Behind each propeller motor of a light aircraft, a bracket and loose leads stand in the airstream and need a cover, which is fitted after the wing and before the motor. The datum is the motor's axis at the rear face of its round plate, which is 114 mm across and lets cooling air through. The plate has two 3.4 mm screw holes, 46 mm to each side of the axis across the wing's thickness. The wing arrives from inboard: up to 18 mm thick, with its leading edge 24.5 mm and its trailing edge 151.5 mm behind the plate. The bracket is 24 × 36 mm about the axis and ends 87.5 mm behind the plate. A position light stands on the plate's rear face just outboard of the cover, and its 2 mm lead leaves the cover on that side, 16 mm behind the plate. Only wind loads the cover; 24 are needed a year.

The cover must go on from aft over a wing that is already there. That calls for a shell with a slot open to the front, and sintered PA12 makes it in one piece without a tool.

It starts at 108 mm across, just inside the plate's 114, and tapers over 178 mm to a narrow open tail, where part of the motor's cooling air leaves. The wall is 1.5 mm, measured across the axis. At the bracket's rear end some 40 mm of inside radius remain, against the 22 mm of its corners.

On the inboard side a slot 19 mm wide gives the wing 0.5 mm on each face where it is thickest. The slot stays open for 24.5 mm ahead of the leading edge, and the gap grows to some 8 mm a side near the trailing edge; the rest of the cooling air leaves through these openings. It runs to 153.5 mm, 2 mm past the trailing edge.

Two blocks 8 mm wide and 10 mm deep stand inside the rim, with 2.3 mm pilot holes for tapping screws through the plate. A 5 mm hole through the outboard wall, 16 mm behind the plate, passes the position light's lead.

The part in CadQuery (millimetres):

```python
"""Nacelle. Behind the motor plate, along -Z; it slides over the wing from aft"""

import cadquery as cq

PILOT = 2.3  # for 2.9 tapping screws in PA12
WING_FOIL = (43, 84, 9)
BRACKET_FRONT = -67.5
NACELLE = (54, 178)
NACELLE_SCREWS = [(-46, 0), (46, 0)]

radius, length = NACELLE


def revolved(wall):
    side = [(radius * r - wall, -length * z) for r, z in ((1, 0), (0.93, 0.25), (0.72, 0.55), (0.42, 0.82), (0.18, 1))]
    return (
        cq.Workplane("XZ")
        .moveTo(*side[0])
        .spline(side[1:], includeCurrent=True)
        .lineTo(0, -length)
        .lineTo(0, 0)
        .close()
        .revolve(360, (0, 0, 0), (0, 1, 0))
    )


nacelle = revolved(0).cut(revolved(1.5))

screw_blocks = (
    cq.Workplane("XY")
    .pushPoints([(x * (0.9 + 1.145) / 2, y) for x, y in NACELLE_SCREWS])
    .rect(NACELLE_SCREWS[1][0] * (1.145 - 0.9), 8)
    .extrude(-10)
)
nacelle = nacelle.union(screw_blocks)

wing_back = BRACKET_FRONT - WING_FOIL[1] - 2
wing_slot = (
    cq.Workplane("XY", origin=(0, -radius - 1, wing_back))
    .box(2 * WING_FOIL[2] + 1, radius, 1 - wing_back, centered=(True, False, False))
)
nacelle = nacelle.cut(wing_slot)

screw_holes = cq.Workplane("XY", origin=(0, 0, 2)).pushPoints(NACELLE_SCREWS).circle(PILOT / 2).extrude(-14)
side_hole = cq.Workplane("XZ", origin=(0, radius + 2, -16)).circle(5 / 2).extrude(10)
nacelle = nacelle.cut(screw_holes).cut(side_hole)

result = nacelle
```
